Our pole-mounted breaker has a welded steel tank with a bolted lid, and I need the seal between them. Measure everything from the middle of the opening. Both flanges are flat frames, 486 x 560 mm outside with 4 mm corners, round a window of 424 x 504 mm with 2 mm corners.

M8 bolts join them. Seven stand along each long side, at x = ±230 and y = 0, ±87, ±174 and ±261. Four stand along each end, at y = ±267.5 and x = ±45 and ±135. Round each bolt sits a steel ring, 12 mm across and 3 mm high, which sets the gap between the flanges.

The joint lives outdoors in rain, sun and dew and must reach IP44. The lid is lifted for service. We build 1,500 breakers a year, with one seal in each.

Rain must stay out along almost two metres of joint, for years in the open, so the seal is EPDM, which stands weather and ozone. I chose a soft grade, about 40 Shore A, to keep the bolts' work low, but in solid rubber it doesn't. Rubber keeps its volume, and from a frame so wide and thin it can hardly flow out: a squeeze of a quarter takes about 5.6 MPa on 55,500 mm², or 310 kN. That is 14 kN on each bolt, where a stainless M8 is commonly tightened to about 10 kN, so the flanges would stop short of the rings. Before the seal is made, the sheet must be changed to firm closed-cell EPDM sponge, also 4 mm thick. At about 0.1 MPa it asks only 0.25 kN of each bolt.

The rings hold the flanges 3 mm apart. Sponge sheet of 4 mm is therefore squeezed by a quarter, however hard the bolts are pulled.

It is one closed frame with the flanges' own outline, since strips would leave butt joints at the corners that could leak. The 22 holes are 13 mm, so that they drop over the 12 mm rings. Between the holes and the tank's inside runs an unbroken band, 11.5 mm wide along the sides and 9 mm at the ends. Water that creeps in along a bolt is still outside it.

A flat shape with one thickness suits a steel-rule die: one stroke cuts outline, window and holes together, which is cheap at 1,500 a year.

The model, in build123d:

```python
"""Rim gasket."""

from build123d import *

WALL = 3
TANK_X, TANK_Y = 215, 255  # half sizes
RIM_X = 243
GASKET_T = 4
STOP_D = 12
RIM_BOLTS = [(s * 230, 87 * k) for s in (-1, 1) for k in range(-3, 4)]
END_BOLTS = [(x, s * 267.5) for s in (-1, 1) for x in (-135, -45, 45, 135)]
LID_Y = 280
CUT = Mode.SUBTRACT


def holes(d, *points):
    with Locations(*points):
        Circle(d / 2, mode=CUT)


t = GASKET_T
hole = STOP_D + 1

with BuildPart() as part:
    with BuildSketch():
        RectangleRounded(2 * RIM_X, 2 * LID_Y, 4)
        RectangleRounded(2 * (TANK_X - WALL), 2 * (TANK_Y - WALL), 2, mode=CUT)
        holes(hole, *RIM_BOLTS, *END_BOLTS)
    extrude(amount=t)

result = part.part
```
